Background: the case of a small vacuum gauge is a sleeve between two metal end caps. The sleeve holds the main circuit board and ties the caps together.

Plan sizes are from the case's centre, x across the width:
- The caps' seats are 63 mm apart. Their edges stand 0.35 mm outside this outline: end arcs R21 about (±11.5, 0), front arc R39.1 about (0, 14), back at y = 18 with a recess in it, 36 mm wide and 0.7 mm deep.
- M3 screws at (±27.5, 0) reach 7.3 mm into each end.
- Each cap has four pegs, 2.6 mm across and 2 mm long, at (±25.4, ±3.7).
- The board is 53 mm wide and 1.6 mm thick, its middle plane at y = 10.8. It slides in from the top and must come out for service.
- A foam seal presses on each end, from 0.8 mm inside the outline inward; along the back its outer edge runs straight at y = 16.5.
- Load: 200 N sideways, 68 mm above the lower end.
- The sleeve must connect the caps electrically. Splashes; 3,000 a year.

The board's slots and the screw ports run the full length, so one extruded profile in 6063-T6 provides them. It is sawn, and the ends are faced to 63 mm.

The wall is 2 mm, which leaves 1.2 mm under the foam. At the outer corners of the board's slots it thins to 1.7 mm, with 0.9 mm under the foam. Each screw port is a 5.6 mm boss with a 2.5 mm core, joined to the wall. A 1.3 mm slit opens it inward, so the die needs no separate closed core there. The ends are drilled and tapped M3, 9 mm deep, for the 7.3 mm of screw. The caps' pegs straddle the bosses with 0.15 mm of play.

Two slots, 2.1 mm wide, guide the board. Their floors are 53.8 mm apart, 0.4 mm clear at each edge, and their lips overlap the board by 1.3 mm a side.

The back has a shallow recess, 36 mm wide and 0.7 mm deep. The outside is powder coated; the ends are masked so that they touch the caps as bare metal.

CAD program (build123d, mm):

```python
"""Sleeve."""

from math import hypot, sqrt
from build123d import *

END_X, END_R = 11.5, 21  # centre and radius of the end arcs
FRONT_Y = 14  # centre of the front arc
FRONT_R = END_R + hypot(END_X, FRONT_Y)
BACK_Y, CORNER_R = 18, 1.5
RECESS_W, RECESS, RECESS_RAMP = 36, 0.7, 1.5
SLEEVE_L = 63
SLEEVE_WALL, PROFILE_R = 2, 0.4
PORT_D, PORT_SLIT, PORT_CORE, PORT_TAP = 5.6, 1.3, 2.5, 9  # screw ports
SLOT_W, SLOT_X, SLOT_FLOOR_X, SLOT_RIB = 2.1, 25.2, 26.9, 1.4  # board slots
SCREW_X = 27.5
SCREWS = [(-SCREW_X, 0), (SCREW_X, 0)]
SCREW_D = 3
BOARD_Y = 10.8
UNDER = (Align.CENTER, Align.CENTER, Align.MAX)


def outline(grow):
    """The case's plan, grown or shrunk. Inside the wall the back runs straight along the recess."""
    blend = Vector(0, FRONT_Y) + Vector(END_X, -FRONT_Y).normalized() * (FRONT_R + grow)
    floor = BACK_Y - RECESS + grow
    back = floor + RECESS if grow >= 0 else floor
    corner = (END_X + sqrt((END_R + grow) ** 2 - back**2), back)
    ramp = [(RECESS_W / 2 + RECESS_RAMP, back), (RECESS_W / 2, floor)] if grow >= 0 else []
    with BuildSketch() as plan:
        with BuildLine():
            RadiusArc(corner, blend, END_R + grow)
            mirror(about=Plane.YZ)
            RadiusArc(blend, (-blend.X, blend.Y), FRONT_R + grow)
            Polyline(corner, *ramp, *[(-x, y) for x, y in reversed([corner, *ramp])])
        make_face()
        fillet(plan.vertices().filter_by_position(Axis.Y, floor - 1, back + 1), CORNER_R)
    return plan.sketch


def sleeve_section():
    with BuildSketch() as room:
        add(outline(-SLEEVE_WALL))
        with PolarLocations(SCREW_X, 2):  # screw ports
            Circle(PORT_D / 2, mode=Mode.SUBTRACT)
            Rectangle(PORT_D, PORT_D, align=(Align.MIN, Align.CENTER), mode=Mode.SUBTRACT)
            Circle(PORT_CORE / 2)
            Rectangle(PORT_D, PORT_SLIT, align=(Align.MAX, Align.CENTER))
        with Locations((0, BOARD_Y - SLOT_W / 2 - SLOT_RIB)), GridLocations(2 * SLOT_X + END_X, 0, 2, 1):  # board slots
            Rectangle(END_X, BACK_Y, align=(Align.CENTER, Align.MIN), mode=Mode.SUBTRACT)
        with Locations((0, BOARD_Y)):
            Rectangle(2 * SLOT_FLOOR_X, SLOT_W)
        fillet(room.vertices().filter_by(lambda v: abs(v.X) > SLOT_X - 0.1 and abs(abs(v.X) - SCREW_X) > 0.1), PROFILE_R)
    with BuildSketch() as section:
        add(outline(0))
        add(room.sketch, mode=Mode.SUBTRACT)
    return section.sketch


with BuildPart() as sleeve:
    extrude(sleeve_section(), SLEEVE_L)
    for end in (Plane.XY.offset(SLEEVE_L), -Plane.XY):
        with Locations(end), Locations(*SCREWS):
            Cylinder(SCREW_D / 2, PORT_TAP, align=UNDER, mode=Mode.SUBTRACT)

result = sleeve.part
```
